To keep a hand-pushed crane arm from drifting, a friction pad 20.3 mm across and 20 mm long is pressed down on a turning steel track by 20 mm disc springs with 2.7 kN, and this piece holds and guides them all. It is fixed in a 28.4 mm hole in a 15.9 mm plate whose top face is 25.9 mm above the track; the pad drags on it sideways with about 1 kN, and the spring stack ends 33.8 mm above the track, where an M22 x 1.5 set screw 20 mm long bears on it. A 50 mm ring stands on the same plate, centred 47 mm away, and 300 pieces a year are needed for indoor cranes.

Pad, springs and screw share one axis, so this is a turned piece with a single 20.5 mm bore through it. The bore guides the pad with 0.2 mm of play and is also the core of the M22 x 1.5 thread.

Below, a 28 mm spigot passes through the plate and ends 4 mm above the track. It holds the pad over 16 mm of its length, close to where the drag acts. Above, the body is 38 mm across, which leaves 3 mm to the neighbouring ring, and forms a shoulder for welding on the plate. The seam stops short of the ring, as a 3 mm bead would fill that gap.

The body stands 26 mm high. The screw then has about 15 mm of thread in hold, and the thread runs 3.9 mm further down, so the screw can follow as the pad wears. S235 welds easily and is strong enough for 2.7 kN on a thread this large. The thread is cut after welding, so that heat can't distort it.

The part in OpenSCAD (millimetres):

```openscad
// Damper boss. z = 0 is the plate's top face, 25.88 above the track.

$fn = 96;

UNDER_BEAM = 3500;
CHAMFER = 1;  // on the spigot's end and the body's top edge
EDGE_BREAK = 0.5;
COLUMN_TOP = UNDER_BEAM + 755;
BRACKET_T = 15.88;
CAP_TOP = COLUMN_TOP + BRACKET_T;
END_PLAY = 2;
BUSH_WALL = 2;
HUB_H = 6;
ARM_HEAD = COLUMN_TOP - END_PLAY - BUSH_WALL - HUB_H;
BOSS_D = 38;
BOSS_H = 26;
BOSS_SPIGOT = 28;
BOSS_GAP = 4;  // it guides the pad to so far above the track
BOSS_SPIGOT_L = CAP_TOP - ARM_HEAD - BOSS_GAP;
DAMPER_THREAD = 22;
DAMPER_PITCH = 1.5;
DAMPER_BORE = DAMPER_THREAD - DAMPER_PITCH;  // guides the pad and the DIN 2093 A20 springs
DAMPER_THREAD_L = 22;

module boss() {
    rotate_extrude()
        polygon([
            // spigot
            [DAMPER_BORE / 2, -BOSS_SPIGOT_L],
            [BOSS_SPIGOT / 2 - CHAMFER, -BOSS_SPIGOT_L],
            [BOSS_SPIGOT / 2, -BOSS_SPIGOT_L + CHAMFER],
            [BOSS_SPIGOT / 2, 0],
            // boss
            [BOSS_D / 2, 0],
            [BOSS_D / 2, BOSS_H - CHAMFER],
            [BOSS_D / 2 - CHAMFER, BOSS_H],
            // thread, with its edge broken, down to the bore
            [DAMPER_THREAD / 2 + EDGE_BREAK, BOSS_H],
            [DAMPER_THREAD / 2, BOSS_H - EDGE_BREAK],
            [DAMPER_THREAD / 2, BOSS_H - DAMPER_THREAD_L],
            [DAMPER_BORE / 2, BOSS_H - DAMPER_THREAD_L]
        ]);
}

boss();
```
